An emergency stop and a main switch sit on the side of a household robot, where door frames could hit them. Design what holds them. Depths count inwards from the outer face of the side panel, which is 6 mm plywood.

- Both are 22 mm panel devices for 22.3 mm holes, one 80 mm above the other, in a wall of at most 6 mm.
- The stop's head is 40 mm across. Its top stands 33 mm above its mounting face, and it moves 4 mm when pressed.
- The main switch's knob is 26 mm high and must be turned with the fingers.
- Nothing may stand out more than 12 mm, which is as far as the front bumper protects.
- The switches reach 44 mm behind their mounting face. Insulation begins at 72 mm depth.
- A flat palm must work the stop, with up to 100 N.
- The opening in the panel can be cut to suit. 10 a year.

The two limits leave a narrow band. The mounting face must lie at least 33 − 12 = 21 mm deep to protect the head, and at most 72 − 44 = 28 mm deep for the contacts. I put it at 25 mm. The stop's head then stands 8 mm out of the panel.

The shape is a deep, upright slot with round ends, one switch at the centre of each. It is printed in PA12, which needs no mould for ten a year. The recess is 62 mm wide, so there are 11 mm for fingers round the 40 mm head. Its flange, 4 mm wide and 2 mm thick, covers the edge of the cut in the wood and gives a face for bonding. The head still tops it by 6 mm, more than its stroke, so a flat palm presses it fully.

The palm's push bears on the 3 mm floor. Taken as a round plate held at its edge, that sees about 3 × 100/(2π × 9) = 5 MPa there; even several times that round the switch's hole would be safe in PA12. Side walls are 2 mm.

The part in build123d (millimetres):

```python
"""Switch pocket. It keeps both switches within the front bumper's width. The stop button stands out by more than its stroke, for a flat palm.

The origin lies on the floor under the robot's middle. x points out through the side panel, whose outer face is at x = 220, and z points up.
"""

from build123d import *

CUT = Mode.SUBTRACT
CABINET_W = 440
SWITCH_Y, STOP_Z, MAIN_SWITCH_Z, SWITCH_HOLE = 100, 590, 510, 22.3  # IEC 60947-5-1 panel hole
SWITCH_X, POCKET_W, POCKET_WALL, POCKET_FLOOR, POCKET_FLANGE = 195, 62, 2, 3, 4  # both switches are sunk into the side panel


def rounds(d, z0, z1, spots=((0, 0),), plane=Plane.XY, mode=Mode.ADD):
    with BuildSketch(plane.offset(z0)) as circles:
        with Locations(*spots):
            Circle(d / 2)
    extrude(circles.sketch, amount=z1 - z0, mode=mode)


def holes(d, z0, z1, spots=((0, 0),), plane=Plane.XY):
    rounds(d, z0, z1, spots, plane, CUT)


def round_switches(width, x0, x1, drop=0, mode=Mode.ADD):
    """An upright slot with a switch in the middle of each end."""
    with BuildSketch(Plane.YZ.offset(x0)) as outline:
        with Locations((SWITCH_Y, (STOP_Z + MAIN_SWITCH_Z) / 2 - drop)):
            SlotCenterToCenter(STOP_Z - MAIN_SWITCH_Z, width, rotation=90)
    extrude(outline.sketch, amount=x1 - x0, mode=mode)


face, outside = CABINET_W / 2, POCKET_W + 2 * POCKET_WALL
with BuildPart() as pocket:
    round_switches(outside, SWITCH_X - POCKET_FLOOR, face)
    round_switches(outside + 2 * POCKET_FLANGE, face, face + POCKET_WALL)
    round_switches(POCKET_W, SWITCH_X, face + POCKET_WALL, mode=CUT)
    fillet(pocket.faces().sort_by(Axis.X)[-1].edges(), 1)
    holes(SWITCH_HOLE, SWITCH_X - POCKET_FLOOR, SWITCH_X, [(SWITCH_Y, z) for z in (STOP_Z, MAIN_SWITCH_Z)], Plane.YZ)

result = pocket.part
```
